The tilting head holds a table's spindle and motor between two trunnions. Origin: where the axes cross; z towards the table, y along the tilt axis.

- Trunnions: faces y ±154, 50 mm pilots 6 long; eight M8 on 86, 6 mm dowel on it at −45° from outside.
- Spindle sleeve: 116 diameter, z −30 to 54; flange 220 on z 54, eight M6 on 202.
- Stator: 150 diameter, z −45 to −70, windings 7.5 longer.
- Read head plate: 172 diameter on z −75, 150 pilot; eight M4 and a 4 mm dowel (+x) on 160.
- Can: face z −86, 206 spigot, eight M5 on 220.
- Hand lock: face x −128; M4 at y ±18.5, z 34 and −21; 6 mm dowels at (−9, 34), (9, −16); 16 mm sensor hole at z −2.5.

Screw circles start at 22.5°. Leads run from can to +y trunnion. Uprights stand at y ±170. Motor peak 60 N m in tilt, 25 N m in spin; wobble 5 arc seconds; the lock's weight needs balancing. Thirty a year, indoors.

Every interface needs an accurate face or bore, so most of the surface is machined anyway. At 30 a year I mill it from a 6061-T6 block and avoid a pattern. The sleeve's and stator's bores are bored in one holding, which keeps the motor's 0.6 mm air gap even, and so are both trunnion seats, since their line sets the tilt axis's wobble.

The body is a 230 mm barrel. Two arms run out from it with flanks tapered at 26°, wide at the root where bending is greatest. Each has a 44 mm bore behind its trunnion seat, which on the +y side carries the leads.

Five 40 mm pockets are sunk from the table's side, 6 mm outside the sleeve's bore. They lie on the lock's half and at both arms. The opposite side stays solid, to balance the lock.

Round the stator runs a gallery, 172 to 206 mm in diameter, open to the can. It breaks into the pockets' floors, so leads and their plugs rise past the motor and turn into the arm. The lock gets a 48 mm wide pad.

The part in CadQuery (millimetres):

```python
"""Head housing."""

from math import cos, radians, sin, tan
import cadquery as cq

PITCH = {2: 0.4, 3: 0.5, 4: 0.7, 5: 0.8, 6: 1, 8: 1.25, 12: 1.75}
LEAD = 0.5  # lead-in chamfer
OCTAGON = 22.5  # start of the rings of eight screws
SHAFT_PILOT_D = 50
DOWEL_D, DOWEL_L = 6, 20
ARM_END = 154
TRUNNION_PCD = 86
TRUNNION_PILOT_T = 6
CARTRIDGE_D = 116
SPIN_MOTOR_OD, SPIN_MOTOR_STACK, SPIN_MOTOR_OVERHANG = 150, 25, 7.5
STATOR_RIM = 3
STATOR_PLAY = 0.1
STACK_SCATTER = 1  # the read head plate's pilot stands this far clear of the stator, since a stack varies by a lamination
HEAD_D, HEAD_TOP, HEAD_BOTTOM = 230, 54, -86
ARM_BOTTOM, ARM_TAPER = -70, 26
ARM_BORE = 44
PAD_X, PAD_W, PAD_BOTTOM = 128, 48, -38
PAD_ROOT_R = 9
POCKET_D, POCKET_PCD, POCKET_FLOOR = 40, 168, -28
POCKET_ANGLES = range(90, 271, 45)  # the other side stays solid, and balances the lock
HEAD_RECESS_D, GALLERY_D, GALLERY_ROOF = 206, 172, -26  # a gallery round the motor opens into the pockets, for leads and their plugs
SLEEVE_PCD = 202
SPIN_STATOR = -45
SPIN_STATOR_END = SPIN_STATOR - SPIN_MOTOR_STACK
WINDING_ROOM = 2
READER_PLATE_PILOT_T = 4
READER_PLATE_PCD = 160
HEAD_RECESS_FLOOR = SPIN_STATOR_END - STACK_SCATTER - READER_PLATE_PILOT_T
CAN_PCD = 220
FOOT_SCREWS = [(x, y) for y in (-14, -69) for x in (-18.5, 18.5)]
FOOT_DOWELS, FOOT_DOWEL_T = [(9, -14), (-9, -64)], 12  # they carry the spin motor's peak torque against a shut lock
SENSOR_Y = -50.5
SENSOR_HOLE_D = 16
SPIN_LOCK_Z = 48
LOCK_DOWEL_D = 4
LOCK_DOWEL_L = 16


# A blind hole is drilled on past its thread or its reamed length.
def tapped(size, face, spots, depth):
    pitch = PITCH[size]
    return face, spots, [(size, depth), (size - pitch, depth + 2.5 * pitch)]


def drilled(size, face, spots, depth):
    return face, spots, [(size, depth + 0.5)]


def reamed(size, face, spots, depth):
    return face, spots, [(size, depth), (size - 0.2, depth + 1)]


def drill(body, table):
    """Sinks a table of holes into the body."""
    for face, spots, steps in table.values():
        for d, depth in steps:
            body = body.cut(cq.Workplane(face).pushPoints(spots).circle(d / 2).extrude(-depth))
    return body


def polar(r, angle):
    return r * cos(radians(angle)), r * sin(radians(angle))


def ring(pcd, count, start=0):
    return [polar(pcd / 2, start + 360 * k / count) for k in range(count)]


def top(z):
    return cq.Plane(origin=(0, 0, z), xDir=(1, 0, 0), normal=(0, 0, 1))


def under(z):
    return cq.Plane(origin=(0, 0, z), xDir=(1, 0, 0), normal=(0, 0, -1))


def side(way, at=0, z=0):
    """The upright plane that faces along way, its y pointing up."""
    way = cq.Vector(*way)
    return cq.Plane(origin=way * at + cq.Vector(0, 0, z), xDir=cq.Vector(0, 0, 1).cross(way), normal=way)


TRUNNION_SCREWS, TRUNNION_DOWEL = ring(TRUNNION_PCD, 8, OCTAGON), [polar(TRUNNION_PCD / 2, -45)]
SPIN_RIM_D = SPIN_MOTOR_OD - 2 * STATOR_RIM + 1
READER_PLATE_SCREWS = ring(READER_PLATE_PCD, 8, OCTAGON)
READER_PLATE_DOWEL = [(READER_PLATE_PCD / 2, 0)]
ARM_FACES = [side((0, way, 0), ARM_END) for way in (-1, 1)]
PAD_FACE = side((-1, 0, 0), PAD_X, SPIN_LOCK_Z)
HEAD_HOLES = {
    "sleeve": tapped(6, top(HEAD_TOP), ring(SLEEVE_PCD, 8, OCTAGON), 14),
    "can": tapped(5, under(HEAD_BOTTOM), ring(CAN_PCD, 8, OCTAGON), 12),
    "read head plate": tapped(4, under(HEAD_RECESS_FLOOR), READER_PLATE_SCREWS, 12),
    "plate dowel": reamed(LOCK_DOWEL_D, under(HEAD_RECESS_FLOOR), READER_PLATE_DOWEL, LOCK_DOWEL_L / 2),
    "drive trunnion": tapped(8, ARM_FACES[0], TRUNNION_SCREWS, 16),
    "drive dowel": reamed(DOWEL_D, ARM_FACES[0], TRUNNION_DOWEL, DOWEL_L / 2),
    "idle trunnion": tapped(8, ARM_FACES[1], TRUNNION_SCREWS, 16),
    "idle dowel": reamed(DOWEL_D, ARM_FACES[1], TRUNNION_DOWEL, DOWEL_L / 2),
    "lock": tapped(4, PAD_FACE, FOOT_SCREWS, 11),
    "lock dowels": reamed(DOWEL_D, PAD_FACE, FOOT_DOWELS, FOOT_DOWEL_T),
    "sensor": drilled(SENSOR_HOLE_D, PAD_FACE, [(0, SENSOR_Y)], PAD_X - (POCKET_PCD + POCKET_D) / 2 + 3),
}


def barrel_with_arms(start, stop, arm=ARM_END):
    """The barrel with both arms, whose flanks run out on it."""
    x, y = polar(HEAD_D / 2, ARM_TAPER)
    end = x - (arm - y) * tan(radians(ARM_TAPER))
    return (
        cq.Workplane(top(start))
        .moveTo(x, -y)
        .threePointArc((HEAD_D / 2, 0), (x, y))
        .lineTo(end, arm)
        .lineTo(-end, arm)
        .lineTo(-x, y)
        .threePointArc((-HEAD_D / 2, 0), (-x, -y))
        .lineTo(-end, -arm)
        .lineTo(end, -arm)
        .close()
        .extrude(stop - start)
    )


# the lock's pad
pad = (
    cq.Workplane("XY")
    .box(PAD_X, PAD_W, HEAD_TOP - PAD_BOTTOM, centered=(False, True, False))
    .translate((-PAD_X, 0, PAD_BOTTOM))
)
upper = (
    barrel_with_arms(PAD_BOTTOM, HEAD_TOP)
    .union(pad)
    .edges("|Z")
    .edges(cq.selectors.BoxSelector((-PAD_X + 1, -PAD_W / 2 - 1, PAD_BOTTOM), (0, PAD_W / 2 + 1, HEAD_TOP)))
    .fillet(PAD_ROOT_R)
)
head = (
    cq.Workplane(top(HEAD_BOTTOM))
    .circle(HEAD_D / 2)
    .extrude(ARM_BOTTOM - HEAD_BOTTOM)
    .union(barrel_with_arms(ARM_BOTTOM, PAD_BOTTOM))
    .union(upper)
)

recess_r, gallery_r, cartridge_r = HEAD_RECESS_D / 2, GALLERY_D / 2, CARTRIDGE_D / 2
stator_r, rim_r = (SPIN_MOTOR_OD + STATOR_PLAY) / 2, SPIN_RIM_D / 2
winding_end = SPIN_STATOR + SPIN_MOTOR_OVERHANG + WINDING_ROOM
bore = (
    cq.Workplane("XZ")
    .polyline([
        (0, HEAD_BOTTOM),
        (recess_r + LEAD, HEAD_BOTTOM),
        (recess_r, HEAD_BOTTOM + LEAD),
        (recess_r, GALLERY_ROOF),
        (gallery_r, GALLERY_ROOF),
        (gallery_r, HEAD_RECESS_FLOOR),
        (stator_r + LEAD, HEAD_RECESS_FLOOR),
        (stator_r, HEAD_RECESS_FLOOR + LEAD),
        (stator_r, SPIN_STATOR),
        (rim_r, SPIN_STATOR),
        (rim_r, winding_end),
        (cartridge_r, winding_end),
        (cartridge_r, HEAD_TOP - LEAD),
        (cartridge_r + LEAD, HEAD_TOP),
        (0, HEAD_TOP),
    ])
    .close()
    .revolve(360, (0, 0), (0, 1))
)
pockets = (
    cq.Workplane(top(POCKET_FLOOR))
    .pushPoints([polar(POCKET_PCD / 2, angle) for angle in POCKET_ANGLES])
    .circle(POCKET_D / 2)
    .extrude(HEAD_TOP - POCKET_FLOOR)
)
head = head.cut(bore).cut(pockets)

for face in ARM_FACES:
    head = head.cut(cq.Workplane(face).circle(SHAFT_PILOT_D / 2).extrude(-(TRUNNION_PILOT_T + 1)))
    head = head.cut(cq.Workplane(face).circle(ARM_BORE / 2).extrude(-(ARM_END - POCKET_PCD / 2)))
head = head.faces("<Y or >Y").edges("%CIRCLE").chamfer(LEAD)

result = drill(head, HEAD_HOLES)
```
